An air cylinder hangs by its rear eye inside an exoskeleton's arm, a folded channel open below. This pin carries the eye.

Datum: the channel's mid-plane on the pin's axis.
- The channel's walls are 2 mm thick, with outer faces at ±16 and 6 mm holes.
- The eye has a bronze bush of 6 mm bore and 10 mm length in the middle. A loose spacer on each side fills the room up to 13.1.
- The cylinder pushes with up to 393 N across the pin, and rocks a few degrees with each lift.
- A saddle slides over the channel with 0.3 mm of play, so nothing may stand out beyond the walls. It always covers the pin's end on the wearer's side; at its zero setting it leaves the outer end free.
- The cylinder is changed on site with hand tools, from below.
- Sweat and dust.

Needed: 10 a year, two for each unit.

Nothing may stand proud of the walls, so a headed pin is out. I turn a plain pin 31.6 mm long, 0.2 mm inside the walls' outer faces when it is centred, and hold it from inside. Two grooves, 5 mm in diameter and 0.75 mm wide, begin 13.15 mm from the middle. Spring clips in them sit between spacer and wall and are reached from below. A clip is 0.7 mm thick and the wall begins at 14, so the pin can shift 14 − 13.15 − 0.7 = 0.15 mm each way. An end of a flush 32 mm pin could stand that far out and catch the saddle; at 31.6 mm it stays 0.2 − 0.15 = 0.05 mm inside.

The pin bends between the walls: 393 / 2 N × (15 − 2.5) mm = 2.5 N m. Over the 21 mm³ of a 5.97 mm pin that is about 118 MPa, which 42CrMo4 carries with room for the shock at the end of a stroke. The grooves lie close to the walls, where the moment is small. The thread in the outer end leaves 1 mm of steel under its groove. Its drilling ends 7.8 mm from the middle, where 393 / 2 N × (15 − 7.8) mm = 1.4 N m makes about 70 MPa.

The diameter leaves 0.03 mm in the holes, so the pin slides out without a press. But the saddle bars its way toward the wearer, and a plain outer end gives no tool a hold, so such a pin can't be pulled on site. One end therefore has an M3 thread 6 mm deep and is fitted outward: with the saddle at its zero setting and both clips off, a screw draws the pin. Nickel plating of 5 µm keeps sweat off the steel; in the thread, where plating hardly reaches, grease does. Ends are chamfered 0.4 mm, and the thread's mouth is widened to a 60° centre for turning.

The part in build123d (millimetres):

```python
"""Pivot pin."""

import math
from build123d import *

LEAD = 0.4  # lead-in chamfer of bores and pins
CENTRE_DEEP = 3.5  # full cone of the turning centre; its mouth, 4 wide, is left round the thread
PIN_PLAY = 0.03
ARM_W = 32
PIVOT_SUNK = 0.2  # each end inside its wall's outer face, as the clips let the pin shift 0.15
PIVOT_L = ARM_W - 2 * PIVOT_SUNK
PIVOT_D = 6
CLIP_GROOVE = (5, 13.15, 0.75)  # DIN 6799 5: diameter, from the middle, width
PULL_THREAD = (3, 2.5, 6)  # M3 in the outer end, to draw the pin by: diameter, core, length
Z = Vector(0, 0, 1)
CUT = Mode.SUBTRACT
ON_BASE = (Align.CENTER, Align.CENTER, Align.MIN)


def tan(degrees):
    return math.tan(math.radians(degrees))


def facing(at, way, x=None):
    return Location(Plane(at, x_dir=x, z_dir=way))


def centre_hole(at, way):
    with Locations(facing(at, way)):
        Cone(CENTRE_DEEP * tan(30), 0, CENTRE_DEEP, align=ON_BASE, mode=CUT)


def hole(at, way, d, depth):
    with Locations(facing(at, way)):
        Cylinder(d / 2, depth, align=ON_BASE, mode=CUT)


d, start, width = CLIP_GROOVE
with BuildPart() as pin:
    Cylinder((PIVOT_D - PIN_PLAY) / 2, PIVOT_L)
    chamfer(pin.edges().filter_by(GeomType.CIRCLE), LEAD)
    with BuildSketch(Plane.XY.offset(start), Plane.XY.offset(-start - width)):
        Circle(PIVOT_D)
        Circle(d / 2, mode=CUT)
    extrude(amount=width, mode=CUT)
    centre_hole((0, 0, PIVOT_L / 2), -Z)
    hole((0, 0, PIVOT_L / 2), -Z, PULL_THREAD[0], PULL_THREAD[2])  # the thread, drawn at its outer diameter
    hole((0, 0, PIVOT_L / 2), -Z, PULL_THREAD[1], PULL_THREAD[2] + 2)  # its core, with room for the tap

result = pin.part
```
